Cover the cut end of a live service wire, 6 to 9.5 mm over its insulation, so that it withstands 6 kV under water. The fitter pushes the wire in by hand, from inside the connector.

The cap hangs in a U-shaped groove in the connector's side. Measure from the groove's lowest point. It is 18.6 mm wide at its round end and widens by 0.6° a side upward. It is 1.4 mm thick at the bottom and 2 mm at a height of 29 mm, and is open at the top. The window inside it is 16.6 mm wide at the round end.

While the connector is open, the wire's passage runs from 9.4 to 25.4 mm high. Clamping then lifts the wire to about 25 mm, and the cap must follow. It must not fall out in transit, and may stand out 19 mm. Outdoors, −50 to +50 °C; 500,000 a year.

The cap has to stretch round the wire and grip its groove, so it is moulded in TPE with walls of about 1.2 mm.

Inside stands a blind sleeve of 8.3 mm bore. Its 5.6 mm lip is smaller than the thinnest wire and stretches round the thickest. Some 11 mm of sleeve lies behind the lip for the cut end and a slug of grease. The lip is soft enough to strip off the mould's core.

The sleeve's axis sits 19.9 mm above the groove's lowest point. There a 9.5 mm wire still clears the top of the passage by 0.7 mm, and clamping lifts the cap only about 5 mm.

The flange is 18.4 mm wide and 1.2 mm thick, so it slides. Beads bring its edges to 19.1 mm, which wedges it by about 0.2 mm a side. A bow on its outer face takes up most of the play across the groove. The hollow body is 16.4 mm wide, to pass the window.

The part in FreeCAD (millimetres):

```python
"""End cap. x runs up the groove, from 14.9 mm above its lowest point; z points out of the connector, from the flange's inner face."""

import FreeCAD as App
import Part
from FreeCAD import Vector
from math import pi, radians, tan

DRAFT = 0.6
CAP_W, CAP_STRAIGHT, CAP_H, CAP_WALL, CAP_DRAFT = 16.4, 11.4, 15.3, 1.2, 0.7
FLANGE_W, FLANGE_T, FLANGE_END = 18.4, 1.2, 9.4
BEAD_L, BEAD_H, BOW_H = 7, 0.35, 0.4  # swells on the flange's edges and face that take up its play in the groove
SLEEVE_X, SLEEVE_D, SLEEVE_MOUTH, SLEEVE_BORE = 5, 11, 9.8, 8.3  # blind socket for the wire's cut end
GLAND_D, GLAND_Z, GLAND_T = 5.6, 2, 0.6  # its lip stretches round any HD 626 core of 6 to 9.5


def lean(height, angle=DRAFT):
    return height * tan(radians(angle))


def slot(r, z):
    x = CAP_STRAIGHT / 2
    return Part.Wire([
        Part.Arc(Vector(x, -r, z), Vector(x + r, 0, z), Vector(x, r, z)).toShape(),
        Part.LineSegment(Vector(x, r, z), Vector(-x, r, z)).toShape(),
        Part.Arc(Vector(-x, r, z), Vector(-x - r, 0, z), Vector(-x, -r, z)).toShape(),
        Part.LineSegment(Vector(-x, -r, z), Vector(x, -r, z)).toShape(),
    ])


def drafted_slot(width, height, radius):
    """Slot that narrows upwards, with its top edge rounded."""
    r = width / 2
    body = Part.makeLoft([slot(r, 0), slot(r - lean(height, CAP_DRAFT), height)], True, True)
    return body.makeFillet(radius, [e for e in body.Edges if e.CenterOfMass.z > height - 0.001])


floor = CAP_H - CAP_WALL
cap = drafted_slot(CAP_W, CAP_H, 1)

x0, x1, r = -CAP_STRAIGHT / 2, CAP_STRAIGHT / 2 + FLANGE_END, FLANGE_W / 2
outline = Part.Wire([
    Part.Arc(Vector(x0, r, 0), Vector(x0 - r, 0, 0), Vector(x0, -r, 0)).toShape(),
    Part.LineSegment(Vector(x0, -r, 0), Vector(x1, -r, 0)).toShape(),
    Part.LineSegment(Vector(x1, -r, 0), Vector(x1, r, 0)).toShape(),
    Part.LineSegment(Vector(x1, r, 0), Vector(x0, r, 0)).toShape(),
])
flange = Part.Face(outline).extrude(Vector(0, 0, FLANGE_T))

bead = Part.makeBox(BEAD_L, FLANGE_W + 2 * BEAD_H, FLANGE_T, Vector(x0, -r - BEAD_H, 0))
bead = bead.makeFillet(2.5, [e for e in bead.Edges if e.BoundBox.ZLength > FLANGE_T / 2])

left = Vector(-CAP_STRAIGHT / 2, -r, FLANGE_T / 2)
right = Vector(CAP_STRAIGHT / 2, -r, FLANGE_T / 2)
crown = Vector(0, -r, FLANGE_T + BOW_H)
ellipse = Part.Ellipse(right, crown, Vector(0, -r, FLANGE_T / 2))
bow = Part.Face(Part.Wire([
    Part.ArcOfEllipse(ellipse, 0, pi).toShape(),
    Part.LineSegment(left, right).toShape(),
])).extrude(Vector(0, FLANGE_W, 0))

cap = cap.fuse([flange, bead, bow]).removeSplitter()

# hollow, with the lipped sleeve standing in it
room = drafted_slot(CAP_W - 2 * CAP_WALL, floor, 0.6)
profile = [
    (SLEEVE_MOUTH / 2, 0), (SLEEVE_D / 2, 0), (SLEEVE_D / 2 + lean(floor), floor), (SLEEVE_BORE / 2 - lean(floor), floor),
    (SLEEVE_BORE / 2, GLAND_Z + 2 * GLAND_T), (GLAND_D / 2, GLAND_Z + 1.5 * GLAND_T),
    (GLAND_D / 2, GLAND_Z + GLAND_T / 2), (SLEEVE_BORE / 2, GLAND_Z),
]
points = [Vector(SLEEVE_X + x, 0, z) for x, z in profile]
sleeve = Part.Face(Part.makePolygon(points + points[:1])).revolve(Vector(SLEEVE_X, 0, 0), Vector(0, 0, 1), 360)

result = cap.cut(room).fuse(sleeve).removeSplitter()
Part.show(result)
```
